- Task: hold a gauge cartridge over the rim of a robot's turning tool flange, to find the sixth axis's zero.
- Datum: the flange's axis, and the plane where the flange meets its reducer. Forward is toward the tool.
- To be fixed on a flat pad of the reducer's steel case, 103 mm from the axis and 24 mm wide, from 20 to 50 mm behind the plane.
- The flange's rim has a radius of 100 mm. The cone for the pin lies 16 mm forward of the plane.
- The tool is bolted on 28 mm forward; nothing may stand beyond that.
- Cartridge: M12 thread 12 mm long, hexagon of 17 mm. Its pin reaches 17 mm below its seat at rest and must then clear the rim by 2 to 4 mm.
- Light spring load, but it may be knocked by hoses. Weld spatter.
- 800 a year.

The pin sets the thickness. Its seat must stand 100 + 17 + 2 = 119 mm from the axis or slightly more, and the pad is at 103, so a straight bar 16 mm thick puts it there without a step. That leaves nothing to spare: ordinary plate may be 0.6 mm under size, and the pin would then clear the rim by only 1.4 mm. So order the plate with no minus tolerance (EN 10029, class C). The same bar passes 3 mm over the flange's rim.

It is as wide as the pad, 24 mm, which bears the cartridge's hexagon fully. It is 77 mm long: flush with the pad's rear end, and 27 mm forward of the plane, 1 mm short of the tool's face.

Two M6 screws, 15 mm apart, fix it to the pad and, once tight, keep it from swinging. Until then the play in their 6.6 mm holes lets the cartridge stand up to 2 mm aside, which is 1.2° on the flange. So whenever the arm is fitted, hold the flange at its measured zero, press the pin into its cone, and only then tighten the screws. The M12 thread goes right through, so that the pin comes out below. I cut the outline by laser from S235 plate, then drill, tap and paint it. Steel at this thickness shrugs off a knock from a hose.

CAD program (CadQuery, mm):

```python
"""Gauge arm. It lies on the pad at z = 0, 103 from the flange's axis, and z points away from that axis. x = 0 is the plane where the flange meets its reducer, and x runs backward, away from the tool."""

import cadquery as cq

CLEARANCE = {3: 3.4, 4: 4.5, 5: 5.5, 6: 6.6, 8: 9, 10: 11, 12: 13.5, 16: 17.5}

GAUGE_CARTRIDGE = (12, 12, 17, 6, 14, 20)  # thread, its length, flats, their height, the cap and its height
TWIST_PAD, GAUGE_ARM_T = (103, 12, 20, 50), 16
GAUGE_ARM_BOLTS = [(x, 0) for x in (28, 43)]
TWIST_NOTCH_Z = 16
GAUGE_ARM = (-TWIST_NOTCH_Z - 11, -TWIST_PAD[1], TWIST_PAD[3], TWIST_PAD[1])
TWIST_GAUGE = (-TWIST_NOTCH_Z, 0)

u0, v0, u1, v1 = GAUGE_ARM

arm = (
    cq.Workplane("XY")
    .box(u1 - u0, v1 - v0, GAUGE_ARM_T, centered=False)
    .translate((u0, v0, 0))
    .edges("|Z")
    .fillet(5)
    .faces(">Z")
    .workplane(origin=(0, 0, 0))
    .pushPoints(GAUGE_ARM_BOLTS)
    .hole(CLEARANCE[6])
    .faces(">Z")
    .workplane(origin=(0, 0, 0))
    .pushPoints([TWIST_GAUGE])
    .hole(GAUGE_CARTRIDGE[0])
)

result = arm
```
